A robot's laser scanner looks out through a slot in the front of the steel shell. Please design the slot's lower surface, which closes the shell below the view. 300 a year; it gets wiped with disinfectant and is seen from outside, but carries no load.

Origin at the robot's vertical axis, y forward. The shell's inner face has a radius of 268.5 mm, with side flats at x ±248.5. The slot's back wall, 1.5 mm sheet, stands on this piece. Its middle line runs straight across at y = 199 between x ±38, then back at 45 degrees to the side flats. The scanner's body, 54 mm square and centred at (0, 238), comes up from below and ends level with the surface. Its view covers 270 degrees, so nothing may rise above that level.

The piece only closes a gap, so flat 1.5 mm DC01 does, the same gauge as the wall that stands on it. It is laser cut, welded in and powder coated with the shell.

The outer edge follows the shell's inside with a 0.1 mm gap, tight enough to weld and still easy to drop in. The inner edge follows the wall's line and leaves a land behind it for the weld: 1.25 mm along the straight middle and 0.7 mm along the 45 degree runs.

The scanner gets a notch 57 wide, 1.5 mm clear at the sides and back. I leave it open at the front. The scanner's face is at y = 265, so with the same clearance a closing strip would be under 2 mm wide at the middle and almost nothing at its ends.

The part in build123d (millimetres):

```python
"""Slot floor."""

import math
from build123d import *

STAND = (Align.CENTER, Align.CENTER, Align.MIN)
HANG = (Align.CENTER, Align.CENTER, Align.MAX)


def polar(r, angle):
    return r * math.cos(math.radians(angle)), r * math.sin(math.radians(angle))


BASE_R, SIDE_X, REAR_Y = 270, 250, 260
SKIN, WELD_GAP = 1.5, 0.1
REAR_CREASE, SIDE_CREASE, CREASE_R = 17.5, 24, 2
SLOT_END = -10
WALL_Y, WALL_X = 199, 38  # the slot's back wall runs off at 45 degrees, for a 270 degree view
LIDAR_Y = 238
LIDAR_W = 54


def creases(inset=0.0):
    """Where the rear right arc's tangents meet the rear flat and the side flat."""
    r, x, y = BASE_R - inset, SIDE_X - inset, REAR_Y - inset
    rear, side = math.radians(REAR_CREASE), math.radians(SIDE_CREASE)
    return ((r - y * math.cos(rear)) / math.sin(rear), -y), (x, -(r - x * math.cos(side)) / math.sin(side))


def plan(inset=0.0):
    """The base from above: a circle with two side flats and a rear flat."""
    r, x, folds = BASE_R - inset, SIDE_X - inset, creases(inset)
    a, b, front = polar(r, REAR_CREASE - 90), polar(r, -SIDE_CREASE), (x, math.sqrt(r * r - x * x))
    flip = lambda p: (-p[0], p[1])
    with BuildSketch() as s:
        with BuildLine():
            Polyline(flip(a), flip(folds[0]), folds[0], a)
            for turn in (lambda p: p, flip):
                ThreePointArc(turn(a), turn(polar(r, -45)), turn(b))
                Polyline(turn(b), turn(folds[1]), turn(front))
            ThreePointArc(front, (0, r), flip(front))
        make_face()
        fillet([v for v in s.vertices() if any(math.dist((abs(v.X), v.Y), c) < 0.01 for c in folds)], CREASE_R + SKIN - inset)
    return s.sketch


def slot_sheet():
    """What the lidar slot takes from the plan, with a land behind its wall."""
    with BuildSketch() as s:
        add(plan(SKIN + WELD_GAP))
        Polygon((-WALL_X - BASE_R, WALL_Y - 2 - BASE_R), (WALL_X + BASE_R, WALL_Y - 2 - BASE_R), (WALL_X, WALL_Y - 2), (-WALL_X, WALL_Y - 2), align=None, mode=Mode.SUBTRACT)
        with Locations((0, 2 * SLOT_END)):
            Rectangle(3 * BASE_R, 2 * BASE_R, align=HANG[1:], mode=Mode.SUBTRACT)
    return s.sketch


with BuildPart() as p:
    with BuildSketch():
        add(slot_sheet())
        with Locations((0, LIDAR_Y - LIDAR_W / 2 - 1.5)):
            RectangleRounded(LIDAR_W + 3, 2 * LIDAR_W, 1, align=STAND[1:], mode=Mode.SUBTRACT)
    extrude(amount=SKIN)

result = p.part
```
